- Centres a reducer over the ball screw that lifts a saw's ram, so that the coupling between them runs true.
- Datum: top of the bearing housing's boss, on the screw's axis.
- The boss is 67.96 mm in diameter and stands 21 mm above its flange. Four M8 screw heads on the flange, 8 mm high, come within 1.5 mm of the boss, so the sleeve must end above them.
- The reducer's plate is 15 mm thick with an 80 mm bore; its underside is 102 mm up. The reducer's own spigot fills the top 5 mm of that bore.
- Inside turns a coupling 56 mm in diameter. Its clamp screws are at 24 and 66 mm, and must be tightened in place with a key.
- Posts carry the reducer's weight and torque.
- Under the ram's cap, with workshop air blown through by a fan; up to 500 rpm. 25 a year.

The sleeve only has to locate, so roundness and fit matter more than strength. Aluminium 6061-T6 tube turns quickly and is stiff enough with a 10 mm wall.

The lower end has a 68 mm socket, 11 mm deep, that drops over the boss. The outside is 79.96 mm and enters the plate's bore by 9.5 mm, stopping 0.5 mm short of the reducer's spigot so that it never carries the reducer. Each fit has 0.04 mm of play. With the reducer's own spigot, three fits lie in the chain, so the shafts can be 0.06 mm out of line at worst, which the coupling must take up.

The 60 mm bore clears the coupling by 2 mm all round. Two 18 mm holes in one side face the clamp screws. Socket, bore and outside are turned in one chucking, since any runout between them would add to the 0.06 mm. A second chucking faces and chamfers the top, and the holes are drilled last.

CAD program (CadQuery, mm):

```python
"""Drive sleeve. Stands on the bearing housing's boss, and centres the reducer's plate on the screw. A key reaches the coupling's clamps through its holes"""

import cadquery as cq

REDUCER_SPIGOT = 80
SPIGOT_PLAY = 0.04
RAM_TOP = 2500
Z_DRIVE_Z = 2650
HOUSING_BOSS, SLEEVE_BORE, SLEEVE_GRIP = (68, 33), 60, 11  # the boss: nominal diameter, and height of its top above RAM_TOP

r, seat_r, foot = (REDUCER_SPIGOT - SPIGOT_PLAY) / 2, HOUSING_BOSS[0] / 2, -SLEEVE_GRIP
face = Z_DRIVE_Z - RAM_TOP - HOUSING_BOSS[1]
top = face - 5.5

sleeve = (
    cq.Workplane("XZ")
    .polyline([
        (seat_r + 0.5, foot), (r - 0.5, foot), (r, foot + 0.5),
        (r, top - 1), (r - 1, top), (SLEEVE_BORE / 2, top),
        (SLEEVE_BORE / 2, 0), (seat_r, 0), (seat_r, foot + 0.5),
    ])
    .close()
    .revolve(360, (0, 0, 0), (0, 1, 0))
)
holes = (
    cq.Workplane("XZ")
    .pushPoints([(0, face - drop) for drop in (51, 93)])
    .circle(18 / 2)
    .extrude(r + 1)
)

result = sleeve.cut(holes)
```
